Three ball slides guide a probe positioner without play. Each slide runs between two of these fixed race bars, one on either side.

- Datum: the aluminium bed's face, and the line of ball centres 3.35 mm above it. y points away from the slide, x is from mid-length.
- Balls: five, 2.5 mm across, 6.5 mm apart, rolling about 3 mm each way. They need two contact faces at 90°.
- A cage 0.5 mm thick runs on the ball line.
- Bed: 38.1 mm long, edge at y 9.5. M2.5 threads at x ±11.4, y 5.5.
- Two 2 mm pins stand 3 mm out of the bed at x ±16, y 4.5. They press the bar towards the balls with 80 N in all, before the screws are tightened.
- A carriage passes 6.35 mm above the bed.
- Room air, thin grease, 15 to 35 °C.
- 3,000 a year.

Contact pressure decides the material. The preload gives 80/5 = 16 N a ball, or 16/(2·cos 45°) = 11 N on each face of the vee. On a 2.5 mm ball that is about 2,600 MPa at the centre, which would dent soft steel. So the bar is 440C, milled, hardened to 58 HRC and then ground. A relief 1 mm wide at the vee's root lets the grinding wheel run out.

The bar is 38.1 × 9 × 6 mm. Its height leaves 0.35 mm under the carriage, and its inner face stands 0.28 mm clear of the cage. The screw heads sink into counterbores 2.7 mm deep, so nothing stands above the bar. Between counterbore and race 1.3 mm of steel remains. The holes have clearance, so that the bar can shift while the preload is set.

Screws and pins are symmetrical about mid-length. Turned end for end, the same bar therefore serves both sides of a slide.

The model, in OpenSCAD:

```openscad
// Gib.

$fn = 96;
eps = 0.01;

CLEAR_D = 2.9;
SEAT_D = 4.8;
GRIP = 3.3;
PIN_D = 2;
PEG_DEPTH = 3.2;
STAGE = 38.1;
HALF = STAGE / 2;
RACE_T = 6;
RUN_GAP = 0.35;
GIB_W = 9;
SLIDE_W = 18;
CAGE_GAP = HALF - GIB_W - SLIDE_W / 2;
ROW_Y = (SLIDE_W + CAGE_GAP) / 2;
ROW_Z = RUN_GAP + RACE_T / 2;
BALL_D = 2.5;
RELIEF_W = 1;
RELIEF = 1.8;  // wheel run-out in the root
GIB_SCREW_X = 11.4;
GIB_SCREW_Y = 15;
GIB_PIN_X = 16;
GIB_PIN_Y = 14;

SIDES = [1, -1];

module counterbored(thickness, grip = GRIP) {
    translate([0, 0, -eps])
        cylinder(d = CLEAR_D, h = thickness + 2 * eps);
    translate([0, 0, grip])
        cylinder(d = SEAT_D, h = thickness - grip + eps);
}

module gib_holes() {
    for (s = SIDES) {
        translate([s * GIB_SCREW_X, GIB_SCREW_Y - ROW_Y, 0])
            counterbored(RACE_T);
        translate([s * GIB_PIN_X, GIB_PIN_Y - ROW_Y, -eps])
            cylinder(d = PIN_D, h = PEG_DEPTH + eps);
    }
}

module race() {
    rotate([90, 0, 90])
        linear_extrude(STAGE + 2 * eps, center = true) {
            rotate(45) square(BALL_D, center = true);
            square([2 * RELIEF, RELIEF_W], center = true);
        }
}

module gib() {
    difference() {
        translate([-HALF, CAGE_GAP / 2, 0])
            cube([STAGE, GIB_W, RACE_T]);
        translate([0, 0, ROW_Z]) race();
        gib_holes();
    }
}

gib();
```
